The two hollow cheeks of a drone's camera yoke hold thin leads and screw heads that must be shut off from spray yet stay reachable, which takes 200 covers a year. Measured from the tilt axis, a cheek's rim is 53 mm wide and runs from 26 mm below to 57 mm above, with corner radii of 11 mm below and 5 mm on top and a wall 2 mm thick. Inside, four bosses with 1.7 mm pilot holes stand 1.8 mm below the rim, 19 mm to each side, at 17 mm below and 36 mm above the axis. Leads along the cheek's middle come to within 0.5 mm of the rim. The cover bears no load but its own weight and vibration.

With no load to bear, the cover can be a plate 1.5 mm thick in the cheek's own outline, its outer edge chamfered by 0.6 mm. PA12, powder printed on edge and painted, suits 200 a year and needs no mould.

A lip 1.2 mm wide and 1.8 mm deep runs round just inside the cheek's wall, with 0.25 mm of play. It centres the cover and makes the way in longer for spray. The middle stays flat, because the leads leave only 0.5 mm there.

At the four screws, round pads of the lip's depth reach down to the cheek's bosses, so tightening does not bend the plate. They also give depth to sink the heads: the counterbore is 1.9 mm deep and leaves 1.4 mm under the head. The holes are 2.4 mm, for 2.2 mm thread-forming screws.

CAD program (build123d, mm):

```python
"""Cheek cover. z = 0 lies on the yoke; y is up."""

from build123d import *

ARM_Z = 303  # arm axes above the ground
CAMERA_Z = 177
M2_CLEAR = 2.4
FRAME_HALF = 40
CHEEK_W = 53
CHEEK_LOW = -26
CHEEK_R = 11
CHEEK_WALL = 2
COVER_T = 1.5
COVER_HOLES = [(y, z) for y in (-19, 19) for z in (-17, 36)]
PAN_MOTOR = (40, 17, 8, 22, 30, 2.5)
DAMPER_H = 10
SHEET = 1
FLOOR_Z = ARM_Z - FRAME_HALF  # its upper face
BRIDGE_TOP = FLOOR_Z - 2 * SHEET - DAMPER_H - PAN_MOTOR[1] - CAMERA_Z


def cheek_plan(inset=0):
    with BuildSketch() as plan:
        with Locations((0, (CHEEK_LOW + BRIDGE_TOP) / 2)):
            Rectangle(CHEEK_W - 2 * inset, BRIDGE_TOP - CHEEK_LOW - 2 * inset)
        fillet(plan.vertices().group_by(Axis.Y)[0], CHEEK_R - inset)
        fillet(plan.vertices().group_by(Axis.Y)[-1], 5 - inset)
    return plan.sketch


with BuildPart() as cover:
    extrude(cheek_plan(), amount=COVER_T)
    chamfer(cover.edges().group_by(Axis.Z)[-1], 0.6)
    with BuildSketch():  # a lip centres it
        add(cheek_plan(CHEEK_WALL + 0.25))
        add(cheek_plan(CHEEK_WALL + 1.45), mode=Mode.SUBTRACT)
        with Locations(*COVER_HOLES):
            Circle(3.6)
    extrude(amount=-1.8)
    with Locations((0, 0, COVER_T)), Locations(*COVER_HOLES):
        CounterBoreHole(M2_CLEAR / 2, 2.3, 1.9)

result = cover.part
```
